- Drives the last gear stage that rolls a robot's forearm.
- Sits on a gearhead shaft of 20 mm, 37 mm long. The shaft has a 6 mm wide key, 3 to 34 mm from the gearhead's face, its top 12.5 mm from the axis.
- Meshes with a gear of 75 teeth, module 2, 20 degrees, at fixed 100 mm centres. That gear's teeth lie 16 to 36 mm from the gearhead's face.
- Ratio 3:1, with only 0.08 mm of backlash in the pair, since nothing after it divides the play.
- Torque 50 N m, 100 N m at peak, in both directions; up to 200 rpm; greased.
- Must come off the shaft for service.
- Yearly need: 400.

Centres and ratio leave 25 teeth of module 2, 54 mm over the tips. The toothed part is 21 mm wide and overlaps the gear by 0.5 mm at each end, so small endwise errors cost no contact.

At peak the tooth force is 100 / 0.025 = 4,000 N, and bending at the root about 4,000 / (20 x 2 x 0.34) = 294 MPa, reversing with every change of direction. That calls for case-hardened 16MnCr5. The teeth are thinned by 0.04 mm, half of the pair's backlash.

A hub 36 mm across and 14 mm long reaches back towards the gearhead and leaves 8 mm of wall for an M6 set screw, which stops endwise creep. The keyway is broached right through. The key's flank carries 10,000 N on 31 x 2.5 mm, or 129 MPa. The bore is ground after hardening so that the teeth run true.

The part in CadQuery (millimetres):

```python
"""J4 pinion. z = 0 is the hub's end, 1.5 mm from the gearhead's face; z points away from the gearhead."""

import math
import cadquery as cq

LEAD = 0.5
KEY = {20: (6, 2.8)}  # DIN 6885: width, depth in the hub


def polar(r, angle):
    return r * math.cos(math.radians(angle)), r * math.sin(math.radians(angle))


HUB_WALL = 8
J4_MODULE = 2
J4_TEETH = (25, 75)
J4_BACKLASH = 0.04


def gap_half_angle(module, teeth, r, backlash):
    """Half the angle of an involute tooth gap at radius r (20 degrees)."""
    involute = lambda a: math.tan(a) - a
    base = module * teeth / 2 * math.cos(math.radians(20))
    return (math.pi * module / 2 + backlash) / (module * teeth) - involute(math.radians(20)) + involute(math.acos(min(base / r, 1)))


def gear_outline(sketch, module, teeth, backlash):
    """Draws a spur gear's section, with a tooth on +x."""
    pitch = module * teeth / 2
    root, tip = pitch - 1.25 * module, pitch + module
    foot = max(pitch * math.cos(math.radians(20)), pitch - 0.85 * module)
    for k in range(teeth):
        middle = 360 * (k + 0.5) / teeth
        at = lambda r, side: polar(r, middle + side * math.degrees(gap_half_angle(module, teeth, r, backlash)))
        sketch = sketch.lineTo(*at(tip, -1)) if k else sketch.moveTo(*at(tip, -1))
        sketch = (
            sketch.threePointArc(at(pitch, -1), at(foot, -1))
            .threePointArc(polar(root, middle), at(foot, 1))
            .threePointArc(at(pitch, 1), at(tip, 1))
        )
    return sketch.close()


module = J4_MODULE
teeth = J4_TEETH[0]
backlash = J4_BACKLASH
bore_d = 20
hub_r = bore_d / 2 + HUB_WALL
bore_r = bore_d / 2
tip_r = module * (teeth + 2) / 2
hub_length, length = 14, 35
screw = 7

# A turned blank along z, with lead-ins on its corners
blank = (
    cq.Workplane("XZ")
    .polyline([
        (hub_r - LEAD, 0),
        (hub_r, LEAD),
        (hub_r, hub_length),
        (tip_r - LEAD, hub_length),
        (tip_r, hub_length + LEAD),
        (tip_r, length - LEAD),
        (tip_r - LEAD, length),
        (bore_r + LEAD, length),
        (bore_r, length - LEAD),
        (bore_r, LEAD),
        (bore_r + LEAD, 0),
    ])
    .close()
    .revolve(360, (0, 0, 0), (0, 1, 0))
)

# The tooth gaps
gaps = cq.Workplane("XY", origin=(0, 0, hub_length)).circle(module * (teeth + 6) / 2)
gaps = gear_outline(gaps, module, teeth, backlash).extrude(length - hub_length)

# A DIN 6885 keyway along +x of the bore
key_width, key_depth = KEY[bore_d]
keyway = cq.Workplane("XY").box(bore_r + key_depth, key_width, length, centered=(False, True, False))

# The M6 set screw on the +y side of the hub, at its major diameter
set_screw = cq.Workplane("XZ", origin=(0, hub_r, screw)).circle(6 / 2).extrude(HUB_WALL + 1)

result = blank.cut(gaps).cut(keyway).cut(set_screw)
```
